Three of these carry the rim of a lunar rover's wheel, 196 mm across. All radii are from the wheel's axis, in mm.
- Inner end: the hub has a flat at radius 11.5 and a round stub, 6.95 diameter, from there to radius 20. An M1.6 screw crosses it at radius 15.5.
- Outer end: a plastic foot has a blind socket, 8 diameter, open at radius 75 with its floor at 81.8. An M1.6 screw crosses it at radius 78.5.
- Both screws are parallel and point along the wheel's circumference. They shouldn't carry the inward load.
- The drive's cover lies 7.5 mm inboard of the spoke's centre line.
- Loads: 106 N inward; at the hub, 1 N m of bending in the wheel's plane or 2 N m across it.
- Wheel mass matters: 120 pieces a year, 12 on each rover.

Everything about this piece is round except two cross holes, so it is turned from 6061 rod and drilled in a jig. It is 70.3 mm long, from the hub's flat to the floor of the socket. The 7.95 mm tip is 7 mm long in a socket 6.8 deep. Its shoulder therefore stays 0.2 mm off the foot, the tip bears on the floor, and the screw carries none of the inward load.

The body is 9 mm outside. A 7 mm reamed seat, 9.5 deep, slides over the stub, and a 6.8 mm bore runs on to 60 mm. That halves the mass, from about 12 g to 6 g. The last 10 mm stay solid under the outer screw.

The weak place is the inner cross hole, which cuts the wall just where bending in the wheel's plane is highest. About 33 mm³ of section modulus remains: 1,000 / 33 = 30 MPa. Across the wheel the hole lies near the neutral axis: 2,000 / 45 = 44 MPa. Both are far below this alloy's yield.

CAD program (CadQuery, mm):

```python
"""Spoke. z = 0 is its inner end, on the hub's flat at radius 11.5, and z runs outward to the rim."""

import cadquery as cq

SPOKE_D, SPOKE_BORE, SPOKE_FROM, SPOKE_TO = 9, 7, 11.5, 81.8
SPOKE_TIP_D, SPOKE_TIP_L = 7.95, 7  # its end bears on the floor of the foot's socket
SPOKE_SEAT, SPOKE_CORE, SPOKE_HOLLOW = 9.5, 6.8, 60  # reamed for the hub, drilled for lightness, solid under the outer screw
SPOKE_PINS = (15.5, 78.5)  # radii of the two cross screws
CLEAR = {1.6: 1.7, 2: 2.2, 2.5: 2.7, 3: 3.4, 4: 4.5}  # clearance holes


length, c = SPOKE_TO - SPOKE_FROM, 0.3
spoke = (
    cq.Workplane("XY")
    .circle(SPOKE_D / 2)
    .extrude(length - SPOKE_TIP_L)
    .faces("<Z")
    .edges()
    .chamfer(c)
    .faces(">Z")
    .workplane()
    .circle(SPOKE_TIP_D / 2)
    .extrude(SPOKE_TIP_L)
    .faces(">Z")
    .edges()
    .chamfer(c)
    .faces("<Z")
    .workplane()
    .hole(SPOKE_BORE, SPOKE_SEAT)
    .faces("<Z")
    .workplane()
    .hole(SPOKE_CORE, SPOKE_HOLLOW)
)
pins = (
    cq.Workplane("XZ")
    .pushPoints([(0, r - SPOKE_FROM) for r in SPOKE_PINS])
    .circle(CLEAR[1.6] / 2)
    .extrude((SPOKE_D + 1) / 2, both=True)
)

result = spoke.cut(pins)
```
